The flight board of a toy quadcopter carries an inertial sensor, and motor vibration must be kept from it. Four identical mounts hold the board, so we need 800,000 a year. Take the board's underside as z 0.

The board is 0.8 mm thick, with a 4.6 mm hole for each mount. With its parts it weighs at most 8 g. A post comes up from below: a shoulder 4.4 mm across at z −1.25, then a 3.4 mm spigot through the hole. A screw with a 5 mm flange stops on the spigot's end, at z 2.05. Board parts keep 3.5 mm away from the hole's centre.

Blades pass at 150 to 190 times a second, and the motors turn at 455 to 575 Hz. The mount must go on by hand, without glue.

Soft support on both faces of the board calls for a grommet, which also buttons into the hole without glue. Silicone of 30 Shore A is soft enough to fold a 6 mm flange through a 4.6 mm hole.

A 0.6 mm wall lies between board and spigot, so they never touch. Each flange is 1.4 mm high. Free, the grommet is 3.6 mm long; the post and screw leave 3.3 mm, so each flange is squeezed by 0.15 mm. That takes out the play and keeps the rubber soft.

The flanges narrow to 4.4 mm at their ends, which matches the shoulder and makes them softer than full discs. I expect the board to ring near 280 Hz, between the blades and the motors; this is still to be tested. With little damping, the share that reaches the board is 1 / |1 − (f / 280)²|: 0.6 to 0.3 of the motors' vibration, but 1.4 to 1.9 times the blades'. So the mounts only weaken the motors' vibration, and the sensor's own low-pass filter must take out the blades'.

The piece is the same both ways up. It is pressed in a mould and stripped out over its upper flange.

CAD program (CadQuery, mm):

```python
"""Damper. The board rings on four of them near 280 Hz, between the blades' and the motors' frequencies; the sensor's own low-pass filter takes out the rotors'."""

import cadquery as cq

BOARD = (44, 44, 0.8)
BOARD_HOLE_D = 4.6
DAMPER_D = 6
DAMPER_H = 1.4
DAMPER_RIM = 0.5
BOARD_POST_D, BOARD_SPIGOT_D = 4.4, 3.4

half = [(BOARD_SPIGOT_D / 2, -DAMPER_H), (BOARD_POST_D / 2, -DAMPER_H), (DAMPER_D / 2, -DAMPER_RIM), (DAMPER_D / 2, 0), (BOARD_HOLE_D / 2, 0)]
damper = (
    cq.Workplane("XZ")
    .polyline(half + [(r, BOARD[2] - z) for r, z in half[::-1]])
    .close()
    .revolve(360, (0, 0, 0), (0, 1, 0))
)

result = damper
```
